Two of these carry the fold joint of each arm on an eight-arm spraying drone, one from each side, and they also clamp the friction brake that holds the arm where it is put. Outward from the joint's middle plane, the knuckle's cheek lies from 13 to 21.95 mm, with a 10 mm hole and a 4 mm cross pin at 17.5; a 12 mm plain bush lies from 22 to 32, a friction lining to 34, a pressure plate to 38 that must turn with the arm (its hole is 12.2 mm round and 8.15 across flats), then a disc spring of 10.2 mm bore, 1.7 mm high when fitted, and an M10 lock nut 11.4 mm high. Each carries 1.6 kN across and 2.7 kN along its axis, nothing may reach inside 13 mm, and 2,400 are needed a year.

From the inside out, the pin needs a fixed end, a journal, a drive for the plate and a thread. I turn all of it from 7075 bar in line, then mill the flats and drill the cross hole.

The inner end is 9.97 mm and stops flush with the cheek, which leaves the middle of the joint free. A shoulder rests on the cheek's outer face and puts the 4 mm cross hole in line. The journal is 11.94 mm, for 0.06 mm of play in the bush.

With the load in the middle of the bush, about 5 mm from the shoulder, bending there is 1,600 x 5 / 97 = 82 MPa. The spring's pull adds 35 MPa there, and alone makes about 70 MPa beside the cross hole.

Flats 8 mm apart start 0.5 mm beyond the bush, so they never run in it. The step down to 10 mm lies 0.7 mm inside the plate's outer face, so the spring can press the plate fully. The M10 thread starts 2 mm further out and ends about 2 mm beyond the nut.

The part in CadQuery (millimetres):

```python
"""Pivot pin. Its shoulder stops on the knuckle's cheek, where a cross pin fixes it; its flats turn the pressure plate, and its nut sets the friction.
z = 0 is the pin's inner end, 13 mm from the joint's middle plane; z points outward."""

import cadquery as cq

LEAD_IN = 0.5
BRACKET_W = 64
PIVOT_D, PIVOT_PLAY, PIVOT_STUB_D, PIVOT_FLATS, PIVOT_THREAD, PIVOT_L = 12, 0.06, 10, 8, 10, 40
CROSS_PIN_D = 4
CROSS_PIN_Y = 17.5
FRICTION_T = 2
PRESSURE_T = 4
KNUCKLE_W = 43.9
FORK_W = 26


def turned(outline):
    """Revolves (diameter, height) corners about z."""
    return (
        cq.Workplane("XZ")
        .polyline([(d / 2, z) for d, z in outline])
        .close()
        .revolve(360, (0, 0, 0), (0, 1, 0))
    )


PIVOT_CROSS, PIVOT_STUB_L = CROSS_PIN_Y - FORK_W / 2, (KNUCKLE_W - FORK_W) / 2
PIVOT_FLATS_Z = (BRACKET_W - FORK_W) / 2 + LEAD_IN
PIVOT_THREAD_Z = (BRACKET_W - FORK_W) / 2 + FRICTION_T + PRESSURE_T - 0.7

stub, journal = PIVOT_STUB_D - PIVOT_PLAY / 2, PIVOT_D - PIVOT_PLAY
pin = turned([(0, 0), (stub - 2 * LEAD_IN, 0), (stub, LEAD_IN), (stub, PIVOT_STUB_L), (journal, PIVOT_STUB_L), (journal, PIVOT_THREAD_Z),
              (PIVOT_THREAD, PIVOT_THREAD_Z), (PIVOT_THREAD, PIVOT_L - 1), (PIVOT_THREAD - 1.8, PIVOT_L), (0, PIVOT_L)])

cross_hole = cq.Workplane("XZ").center(0, PIVOT_CROSS).circle(CROSS_PIN_D / 2).extrude(PIVOT_D, both=True)
flats = (
    cq.Workplane("XY", origin=(0, 0, PIVOT_FLATS_Z))
    .rarray(1, PIVOT_FLATS + PIVOT_D, 1, 2)
    .box(PIVOT_D, PIVOT_D, PIVOT_L, centered=(True, True, False))
)

result = pin.cut(cross_hole).cut(flats)
```
